- Lower side cover of a delivery robot, hiding the floor's edge and the side wall's lower end. Two per robot, 40 a year.
- Datum: ground level, midway between the axles; X along the robot.
- It lies on a 1 mm side wall that runs from X -267.2 to 231.2 and ends 156.5 mm up. The wall has 4.1 mm rivet holes at X -218 and 182, height 168. Behind the wall is a frame rail at heights 158 to 178.
- A poster frame starts at height 208.
- Axles at X ±190, height 125. On each, a brake plate crosses the cover's plane up to height 140. A 5 mm brake lead passes through that plane 39 mm nearer the robot's middle, at height 147.5. The brake itself, 100 mm across and centred on the axle, stands 3 mm outboard of the cover.
- The tyres run 20 mm outboard.
- Keep 120 mm above the ground.
- Splashes and small stones; no other load.

With no load but splashes, 1 mm 5052-H32 is enough. It is cut flat by laser and powder coated white all over, so either face can look outward and one part serves both sides.

It is 498.4 mm long, as the side wall is, and 70 mm high, from 138 to 208 mm above the ground. That hides the wall's cut lower edge and meets the poster frame. The lower corners have an 8 mm radius.

Brake plate and lead would hit a straight lower edge. Each axle therefore gets a notch 78 mm long that rises to 156 mm. The lead passes 6 mm below the notch's top. The notches are open at the bottom, but the cover can't go on or come off with the brakes in place: they stand 3 mm in front of it and overlap both its rivets. It is riveted on before the wheels and brakes are fitted, and they must come off before its rivets can be drilled out.

Two 4.1 mm rivet holes at height 168 meet the rail's middle, 12 mm above the notches.

The part in FreeCAD (millimetres):

```python
"""Skirt, drawn flat: X along the robot, Y up from the ground, Z through the sheet."""

import FreeCAD as App
import Part
from FreeCAD import Vector

WHEELBASE = 380
TYRE_D = 250
AXLE_Z = TYRE_D / 2
TUBE = 20
FRAME_REAR = -266
FRAME_FRONT = 230
BASE_Z = 158
MID_X = (FRAME_REAR + FRAME_FRONT) / 2
BASE_MID_Z = BASE_Z + TUBE / 2
SHEET = 1.2
SKIN = 1
BODY_REAR = FRAME_REAR - SHEET
BODY_FRONT = FRAME_FRONT + SHEET
SKIRT_Z0, SKIRT_Z1 = 138, 208
SKIRT_NOTCH, SKIRT_NOTCH_Z = (-50, 28), 156  # behind each wheel, outward from its axle: the way for the brake's plate and lead
RIVET_HOLE = 4.1
SKIRT_RIVETS = (-200, 200)


def patch(x0, x1, y0, y1, lower_radius, upper_radius):
    """A sheet-thick rectangle with its lower and upper corners rounded."""
    plate = Part.makeBox(x1 - x0, y1 - y0, SKIN, Vector(x0, y0, 0))
    middle = (y0 + y1) / 2
    lower = [e for e in plate.Edges if e.BoundBox.ZLength > SKIN / 2 and e.CenterOfMass.y < middle]
    plate = plate.makeFillet(lower_radius, lower)
    upper = [e for e in plate.Edges if e.BoundBox.ZLength > SKIN / 2 and e.CenterOfMass.y > middle]
    return plate.makeFillet(upper_radius, upper)


def holes(places, d):
    return [Part.makeCylinder(d / 2, SKIN + 2, Vector(x, y, -1)) for x, y in places]


SKIRT_RIVET_PLACES = [(MID_X + x, BASE_MID_Z) for x in SKIRT_RIVETS]

skirt = patch(BODY_REAR, BODY_FRONT, SKIRT_Z0, SKIRT_Z1, 8, 1)
for end in (-1, 1):
    x0, x1 = sorted(end * (WHEELBASE / 2 + x) for x in SKIRT_NOTCH)
    skirt = skirt.cut(patch(x0, x1, AXLE_Z, SKIRT_NOTCH_Z, 4, 4))
for hole in holes(SKIRT_RIVET_PLACES, RIVET_HOLE):
    skirt = skirt.cut(hole)

result = skirt
Part.show(result)
```
